- Standing shaft at the gear end of a conveyor drum. It carries half the belt load and holds the gearbox against turning.
- Positions in mm from the bracket's inner face, into the drum.
- Bracket: 25 thick, slot 20 wide.
- Turning seal cap: bore 33.5, at 8.5 to 15.
- Seal sleeve: bore 33, at 17.5 to 37.5; its grip must hold oil. It also clamps the bearing, bore 35, at 37.5 to 54.5.
- Gear housing: bore 28, at 59.5 to 107.5, key 8 x 7 x 40. From 108.5 a wheel runs 10 off the axis.
- Seen from the bracket, the slot faces' normal stands 75° clockwise from the key. "Up", 15° anticlockwise from it, must be visible to fitters.
- Load: 2,850 N at the bearing's middle; the gears add up to 33 Nm at the housing; torque 104 Nm, either way.
- Hosed daily. 3,000 a year.

Bending decides this shaft. From bracket centre to bearing centre is 58.5 mm, so the belt gives 2,850 x 58.5 = 167 Nm, and the gears raise it to 200 Nm.

- **Weakest section:** the 28 mm hub seat, where the keyway leaves about 1,800 mm³: 200,000 / 1,800 = 111 MPa. C45 carries that, and in a standing shaft the belt's bending does not reverse.
- **Hub seat:** 28.04 mm, pressed in. The round-ended keyway is 4 mm deep.
- **Bearing seat:** 34.99 mm, so the standing inner ring slides on up to a 42 mm shoulder. The seat starts 0.8 mm inside the ring, so the sleeve meets the ring before the step.
- **Sleeve seat:** 33.04 mm, 0.04 tight. The 32.8 mm collar before it lets the sleeve pass freely.
- **End:** 30 mm round with flats 20 mm apart and 25 mm long. A dimple marks the top.

It is turned and milled, with reliefs for grinding the seats, and nickel-plated against wash water.

The model, in FreeCAD:

```python
"""Stub shaft, built from its outer end: z runs into the drum, and the bracket's inner face is at z = 25.

Names in _AT and _END, and the steps and grooves, count from the drum's end face, 13.5 further in than the bracket's.
"""

from math import cos, radians, sin, tan

import FreeCAD as App
import Part
from FreeCAD import Vector

ORIGIN, AXIS_Z = Vector(0, 0, 0), Vector(0, 0, 1)
EDGE = 0.3  # broken edges
DRILL_POINT = 140


def outline(at, steps, chamfer):
    """(diameter, z) from end to end; low steps are lead-in cones, high ones have a broken edge."""
    (first, _), (last, end) = steps[0], steps[-1]
    points = [(first - 2 * chamfer, at), (first, at + chamfer)]
    for (d, z), (after, _) in zip(steps, steps[1:]):
        rise = (after - d) / 2
        if abs(rise) < 3 * EDGE:
            points += [(d, z - max(rise, 0)), (after, z - min(rise, 0))]
        elif rise > 0:
            points += [(d, z), (after - 2 * EDGE, z), (after, z + EDGE)]
        else:
            points += [(d, z - EDGE), (d - 2 * EDGE, z), (after, z)]
    points += [(last, end - chamfer), (last - 2 * chamfer, end)]
    return [(d, z - at) for d, z in points]


def polar(radius, angle):
    return radius * cos(radians(angle)), radius * sin(radians(angle))


MAIN_BORE, MAIN_WIDTH = 35, 17  # main bearing
KEY_WIDTH, KEY_HEIGHT, KEY_LENGTH, KEY_IN_SHAFT = 8, 7, 40, 4
BEARING_FIT = 0.01
HUB_FIT = 0.04
SLEEVE_FIT = 0.04  # this grip alone holds the seal sleeves and keeps oil from passing under them
RELIEF_W, RELIEF = 2, 0.4  # grinding reliefs: width, and how much under the seat
MAIN_AT, END_PLAY = 24, 0.8  # END_PLAY is how far inside the ring the bearing seat starts
MAIN_END = MAIN_AT + MAIN_WIDTH
SLEEVE_BORE, SLEEVE_WIDTH = 33, 20  # the seals go on after it, over its lead-in
HOUSING_AT = 46
END_SHAFT_D, FLATS, FLAT_L, STAND_OFF, COLLAR_D, BODY_D = 30, 20, 25, 13.5, 32.8, 42  # for the usual brackets with a 20 mm slot
FLATS_TURN = 75
MARK_R, MARK_D, MARK_DEPTH = 12, 3, 0.5  # a dimple in the outer end: mounted upward, the gears lie deepest in the oil
SPINE_SEAT_D, SPINE_SEAT_WIDTH = 28, 47
STUB_KEY_AT = HOUSING_AT + SPINE_SEAT_WIDTH / 2
MAIN_SEAT, HUB_SEAT = MAIN_BORE - BEARING_FIT, SPINE_SEAT_D + HUB_FIT  # the standing inner rings slide on
SLEEVE_SEAT = SLEEVE_BORE + SLEEVE_FIT

# the stub shaft: its sleeve clamps the bearing
STUB_AT = -STAND_OFF - FLAT_L
STUB_STEPS = [  # (diameter, where it ends)
    (END_SHAFT_D, -STAND_OFF),
    (COLLAR_D, MAIN_AT - SLEEVE_WIDTH),
    (SLEEVE_SEAT, MAIN_AT + END_PLAY),
    (MAIN_SEAT, MAIN_END),
    (BODY_D, HOUSING_AT),
    (HUB_SEAT, HOUSING_AT + SPINE_SEAT_WIDTH),
]
STUB_GROOVES = [  # (diameter, where it starts, width)
    (SLEEVE_BORE - RELIEF, MAIN_AT + END_PLAY - RELIEF_W, RELIEF_W),
    (MAIN_BORE - RELIEF, MAIN_END - RELIEF_W, RELIEF_W),
    (SPINE_SEAT_D - RELIEF, HOUSING_AT, RELIEF_W),
]
STUB_CHAMFER = 1


def section(points):
    """Half a section, from (diameter, z) corners, to be revolved about z."""
    places = [Vector(d / 2, 0, z) for d, z in points]
    return Part.Face(Part.makePolygon(places + places[:1]))


def band(bore, d, z, width):
    return section([(bore, z), (d, z), (d, z + width), (bore, z + width)])


def point_length(d, angle=DRILL_POINT):
    return d / 2 / tan(radians(angle / 2))


def shaft_keyway(d, z):
    floor = d / 2 - KEY_IN_SHAFT
    r = KEY_WIDTH / 2
    end = KEY_LENGTH / 2
    straight = end - r
    p1 = Vector(floor, -r, z - straight)
    p2 = Vector(floor, -r, z + straight)
    p3 = Vector(floor, r, z + straight)
    p4 = Vector(floor, r, z - straight)
    slot = Part.Wire([
        Part.LineSegment(p1, p2).toShape(),
        Part.Arc(p2, Vector(floor, 0, z + end), p3).toShape(),
        Part.LineSegment(p3, p4).toShape(),
        Part.Arc(p4, Vector(floor, 0, z - end), p1).toShape(),
    ])
    return Part.Face(slot).extrude(Vector(KEY_HEIGHT, 0, 0))


def turned(at, steps, grooves, chamfer):
    points = outline(at, steps, chamfer)
    blank = section([(0, 0), *points, (0, points[-1][1])]).revolve(ORIGIN, AXIS_Z, 360)
    for d, start, width in grooves:
        blank = blank.cut(band(d, 2 * d, start - at, width).revolve(ORIGIN, AXIS_Z, 360))
    # the seam of the round faces goes where a flat is milled off
    return blank.removeSplitter().rotated(ORIGIN, AXIS_Z, FLATS_TURN)


def flats(z):
    """What is milled off a shaft end for its bracket."""
    cheek = Part.makeBox(FLATS, END_SHAFT_D, FLAT_L, Vector(FLATS / 2, -END_SHAFT_D / 2, z))
    return [cheek.rotated(ORIGIN, AXIS_Z, FLATS_TURN + turn) for turn in (0, 180)]


def up_mark(z, inward):
    tip = MARK_DEPTH + point_length(MARK_D)
    dimple = section([(0, 0), (MARK_D, 0), (MARK_D, inward * MARK_DEPTH), (0, inward * tip)]).revolve(ORIGIN, AXIS_Z, 360)
    return dimple.translated(Vector(*polar(MARK_R, FLATS_TURN - 90), z))


shaft = turned(STUB_AT, STUB_STEPS, STUB_GROOVES, STUB_CHAMFER)
for cutter in [*flats(0), up_mark(0, 1), shaft_keyway(SPINE_SEAT_D, STUB_KEY_AT - STUB_AT)]:
    shaft = shaft.cut(cutter)

result = shaft.removeSplitter()
Part.show(result)
```
